Wanted: the last wheel of a prosthetic hand's gear train, which swings the two driven fingers.

- Origin on the finger axis; x toward the wrist, z toward the back of the hand. Angles count from x toward z.
- Driving pinion: 10 teeth, module 1, 20 degrees, profile shift +0.4, 27 mm away at -42 degrees. The reduction is 4.4.
- Swing from the drawn position: 38 degrees to open (fingertips toward the back of the hand), 11 to close.
- Torque: up to 17.2 N m, when a clutch slips.
- A bronze bush, 9 mm outside, is pressed into it and into an aluminium finger lying on one face, and turns with them on a 6 mm shaft.
- It also shares with that finger a 4 mm dowel at (-11, -1.5), a 6.015 mm crank pin at (10.99, -0.38) and two M3 screws at (-15.5, 2.5) and (-15.5, -5.5).
- A 2 mm post for a light return spring stands at (4.75, 8.23).
- 40 a year, greased.

The fingers swing only 49 degrees, so a full 44-tooth wheel would waste room in the palm. Contact wanders from -53 to -4 degrees on the piece. Eight teeth, from -58 to +7 degrees, cover that with at least half a pitch to spare at each end.

17.2 N m at the 22 mm pitch radius put 780 N on the teeth. At 6.35 mm width and module 1, with a form factor of about 2.6, that is some 320 MPa at the root. This calls for steel with hard flanks, so I choose 16MnCr5.

The blank is laser-cut with its hub, knuckle and spring boss, then hobbed from the bush's seat. Only the toothed part is case-hardened. The seats of bush, dowel and crank pin are ground afterwards, because heat moves them. They then serve as the guide when the aluminium finger is reamed.

The dowel's hole is 3.98 mm, so the dowel sits tight here and slides in its other pieces. The aluminium finger's dowel hole, reamed through this one, is therefore opened to 4.02 mm afterwards.

CAD program (FreeCAD, mm):

```python
"""Finger segment, drawn flat: y here is the brief's z, toward the back of the hand. The thickness runs along z, and the aluminium finger lies on the upper face."""

import math
import FreeCAD as App
import Part
from FreeCAD import Vector

M3_CLEAR = 3.4
BUSH_D = 9
HUB_R = 7.5
FINAL = {"module": 1, "pinion": 10, "wheel": 44, "shift": 0.4, "backlash": 0.06, "angle": -42}
SEGMENT_GAPS = (-2, 6)  # the toothed arc's ends, in pitches from the line of centres
CRANK = 11
FINGER_CRANK_ANGLE = -2
LINK_PIN_D = 6
SEGMENT = 6.35
KNUCKLE = Vector(-15.5, -1.5, 0)
KNUCKLE_DOWEL = Vector(-11, -1.5, 0)
DOWEL_D = 4
KNUCKLE_BOSS_R = 3.2
KNUCKLE_SCREW_PITCH = 8
POST_R = 9.5
POST_ANGLE = 60
POST_D = 2
LEAD_IN = 0.3
TIGHT = 0.02
Z = Vector(0, 0, 1)


def polar(r, angle):
    return Vector(r * math.cos(math.radians(angle)), r * math.sin(math.radians(angle)), 0)


def tip_radius(stage, gear):
    return stage["module"] * (stage[gear] / 2 + 1 + stage["shift"] * (1 if gear == "pinion" else -1))


FINGER_CRANK = polar(CRANK, FINGER_CRANK_ANGLE)
KNUCKLE_SCREWS = [KNUCKLE + Vector(0, side * KNUCKLE_SCREW_PITCH / 2, 0) for side in (1, -1)]


def turned(v, angle):
    return App.Rotation(Z, angle).multVec(v)


def outline(circles, inside=6):
    """The face inside a line that runs anticlockwise round circles (x, y, r); where it turns inward it gets the inside radius."""
    spots, radii = [Vector(x, y, 0) for x, y, r in circles], [r for x, y, r in circles]
    outward = []
    for k in range(len(circles)):
        span = spots[k] - spots[k - 1]
        lean = math.degrees(math.acos((radii[k - 1] - radii[k]) / span.Length))
        outward.append(turned(span * (1 / span.Length), -lean))
    arcs = []
    for spot, r, a, b in zip(spots, radii, outward, outward[1:] + outward[:1]):
        turn = math.degrees(math.atan2(a.cross(b).z, a.dot(b)))
        if -120 < turn < 0 and len(circles) > 2:
            spot, r = spot + (a + b) * ((r + inside) / (1 + a.dot(b))), -inside
        else:
            turn %= 360
        arcs.append([spot + way * r for way in (a, turned(a, turn / 2), b)])
    edges = []
    for k, arc in enumerate(arcs):
        edges += [Part.LineSegment(arcs[k - 1][2], arc[0]).toShape(), Part.Arc(*arc).toShape()]
    return Part.Face(Part.Wire(edges))


def disc(spot, r):
    return (spot.x, spot.y, r)


def gear_face(stage, gear):
    """Involute teeth of 20 degrees, one of them on +X."""
    m, teeth, shift, pressure = stage["module"], stage[gear], stage["shift"] * (1 if gear == "pinion" else -1), math.radians(20)
    base, tip = m * teeth / 2 * math.cos(pressure), tip_radius(stage, gear)
    root, involute = tip - 2.25 * m, lambda a: math.tan(a) - a
    half = (math.pi / 2 + 2 * shift * math.tan(pressure) - stage["backlash"] / m) / teeth + involute(pressure)
    start = max(base, root)
    flank = []
    for k in range(6):
        r = start + (tip - start) * (k / 5) ** 1.5
        flank.append((r, math.degrees(half - involute(math.acos(min(base / r, 1))))))
    edges, pitch, foot = [], 360 / teeth, flank[0][1]
    for a in (k * pitch for k in range(teeth)):
        for side in (-1, 1):
            curve = Part.BSplineCurve()
            curve.interpolate([polar(r, a + side * h) for r, h in flank])
            edges.append(curve.toShape())
            if base > root:
                edges.append(Part.LineSegment(polar(root, a + side * foot), polar(base, a + side * foot)).toShape())
        edges.append(Part.Arc(*(polar(tip, a + side * flank[-1][1]) for side in (-1, 0, 1))).toShape())
        edges.append(Part.Arc(polar(root, a + foot), polar(root, a + pitch / 2), polar(root, a + pitch - foot)).toShape())
    return Part.Face(Part.Wire(Part.sortEdges(edges)[0]))


def flat_piece(piece, thick, holes, seats=()):
    """Holes and seats are (place, diameter); a seat is finished to size and has a lead-in on both faces."""
    for spot, d in holes:
        piece = piece.cut(Part.makeCylinder(d / 2, thick + 2, spot - Z))
    for spot, d in seats:
        seat = Part.makeCylinder(d / 2, thick, spot).multiFuse([
            Part.makeCone(d / 2 + LEAD_IN, d / 2, LEAD_IN, spot),
            Part.makeCone(d / 2, d / 2 + LEAD_IN, LEAD_IN, spot + Z * (thick - LEAD_IN)),
        ])
        piece = piece.cut(seat)
    return piece.removeSplitter()


KNUCKLE_HOLES = [(s, M3_CLEAR) for s in KNUCKLE_SCREWS]
BUSH_SEAT = (Vector(), BUSH_D)
SEGMENT_SEATS = [BUSH_SEAT, (KNUCKLE_DOWEL, DOWEL_D - TIGHT), (FINGER_CRANK, LINK_PIN_D), (polar(POST_R, POST_ANGLE), POST_D)]


def segment_blank(thick):
    """Blank before hobbing: hub, knuckle, spring post and the arc for the teeth."""
    a, b = (FINAL["angle"] + k * 360 / FINAL["wheel"] for k in SEGMENT_GAPS)
    tip = tip_radius(FINAL, "wheel")
    body = outline([disc(polar(16, a + 3), 3), disc(polar(16, b - 3), 3), disc(polar(POST_R, POST_ANGLE), 3), (0, 0, HUB_R), *(disc(s, KNUCKLE_BOSS_R) for s in KNUCKLE_SCREWS), (0, 0, HUB_R)])
    sides = Part.makePolygon([polar(tip, b), polar(16, b), polar(16, a), polar(tip, a)])
    rim = Part.Arc(polar(tip, a), polar(tip, (a + b) / 2), polar(tip, b)).toShape()
    sector = Part.Face(Part.Wire(sides.Edges + [rim]))
    return body.extrude(Z * thick).fuse(sector.extrude(Z * thick)).removeSplitter()


segment = flat_piece(segment_blank(SEGMENT), SEGMENT, KNUCKLE_HOLES, SEGMENT_SEATS)
wheel = gear_face(FINAL, "wheel").rotated(Vector(), Z, FINAL["angle"] + 180 / FINAL["wheel"]).extrude(Z * SEGMENT)

result = segment.common(wheel).removeSplitter()
Part.show(result)
```
